Each rubber track of our robot is driven at both edges by a pair of toothed wheels on one hub. Design one wheel of the pair; 400 a year.

Datum is the track's middle, measured outward, in mm. The hub's face is at 19. It has a 25.95 pilot, 5 long, four M5 threads on a 40 circle, and a 6 dowel standing out 5.5 on the same circle, midway between two threads. A 52 mm aluminium ring, 3 thick, goes under the screw heads. The shaft's end screw reaches out to 35. The wheel nearer the hull is the same part, and takes in its outer side the shaft's bearing housing, 42 across, which reaches in to 32.

The track is 90 wide, with a pitch of 25, and its cord runs 2.7 outside its inner face. Drive lugs lie from 37 to 45, 7 high, 8.6 long at the root and 6 at the tip. Guide horns run up to 18.5. The road wheels let the track wander 1.5 to either side.

Peak torque on the pair is 14 N m. Expect mud and grit.

Thirteen teeth at 25 mm pitch give a pitch diameter of 103.5 mm. Less the cord's 2.7 mm each side, the drum is 98 mm. It fills the width from the hub to the track's edge, 26 mm, and clears the horns by 0.5 mm.

The tooth gaps are cut only 9 mm deep into the outer face. Behind them a plain drum carries the track. The lugs have 1 mm of play sideways, so the horns touch the wheel's hub-side face first, after 0.5 mm, and guide the track. A track that has wandered 1.5 mm would set its horns 1 mm onto a sharp rim there, so the rim of that face has a 1.5 mm chamfer, which leads them in. Each gap is 9 mm deep radially, 2 more than the lug, and flares outward so that the lugs leave freely.

A 62 mm pocket, 20 mm deep, leaves a 6 mm web, so M5 x 20 screws reach the hub, and the shaft's end and the bearing housing have room. The screws need button heads, 2.75 mm high, which clear the housing by 1.25 mm; cap heads would strike it. About 9 mm stays between pocket and gaps. Each wheel passes 7 N m, or 135 N at the teeth.

Nylon PA6 does not rust. The blank is turned and drilled, then the gaps are milled.

CAD program (build123d, mm):

```python
"""Sprocket. z = 0 is its face on the hub, 19 from the track's middle, and z runs outward."""

import math
from build123d import *

LUG_W = 8
SPROCKET_D = 98
SPROCKET_TEETH = 13
SPROCKET_W = 26
GAP_R, GAP_DEPTH, GAP_FLARE, GAP_W = 4.5, 9, 18, LUG_W + 1  # behind the gaps a plain drum carries the track
POCKET_D, POCKET_DEPTH, SPROCKET_PCD, SPROCKET_PILOT = 62, 20, 40, 26
DOWEL = (6, 14)
DOWEL_AT = (-SPROCKET_PCD / 2, 0)
CLEAR = {3: 3.4, 4: 4.5, 5: 5.5, 6: 6.6, 8: 9}
FOOT = (Align.CENTER, Align.CENTER, Align.MIN)


def polar(radius, angle):
    return radius * math.cos(math.radians(angle)), radius * math.sin(math.radians(angle))


def bolt_circle(diameter, start=45):
    return [polar(diameter / 2, start + 90 * k) for k in range(4)]


def plus(a, b):
    return a[0] + b[0], a[1] + b[1]


def circles(points, diameter):
    """Round holes in the open sketch."""
    with Locations(*points):
        Circle(diameter / 2, mode=Mode.SUBTRACT)


def rounds(*steps, start=0, mode=Mode.ADD):
    """Cylinders end to end along z, each as (diameter, length)."""
    for diameter, length in steps:
        with Locations((0, 0, start)):
            Cylinder(diameter / 2, length, align=FOOT, mode=mode)
        start += length


def rims(piece, *places):
    """The round edges about z at (diameter, z)."""
    edges = piece.edges().filter_by(GeomType.CIRCLE)
    return [e for e in edges for d, z in places if abs(e.radius - d / 2) < 0.05 and (e.arc_center - Vector(0, 0, z)).length < 0.01]


SPROCKET_WEB = SPROCKET_W - POCKET_DEPTH
GAP_CENTRE = SPROCKET_D / 2 - GAP_DEPTH + GAP_R
GAP_FLANK = plus((GAP_CENTRE, 0), polar(GAP_R, 90 + GAP_FLARE))
GAP_MOUTH = plus(GAP_FLANK, polar(GAP_DEPTH, GAP_FLARE))

with BuildSketch() as gap:  # takes one lug of the track
    with Locations((GAP_CENTRE, 0)):
        Circle(GAP_R)
    Polygon(*[(x, -y) for x, y in (GAP_FLANK, GAP_MOUTH)], GAP_MOUTH, GAP_FLANK, align=None)
with BuildPart() as sprocket:
    with BuildSketch():
        Circle(SPROCKET_D / 2)
        circles([(0, 0)], SPROCKET_PILOT)
        circles(bolt_circle(SPROCKET_PCD), CLEAR[5])
        circles([DOWEL_AT], DOWEL[0])
    extrude(amount=SPROCKET_W)
    with BuildSketch(Plane.XY.offset(SPROCKET_W)):
        with PolarLocations(0, SPROCKET_TEETH):
            add(gap.sketch)
    extrude(amount=-GAP_W, mode=Mode.SUBTRACT)
    rounds((POCKET_D, POCKET_DEPTH), start=SPROCKET_WEB, mode=Mode.SUBTRACT)
    chamfer(rims(sprocket, (POCKET_D, SPROCKET_W)), 1)
    chamfer(rims(sprocket, (SPROCKET_D, 0)), 1.5)  # leads in the horns of a track that has wandered

result = sprocket.part
```
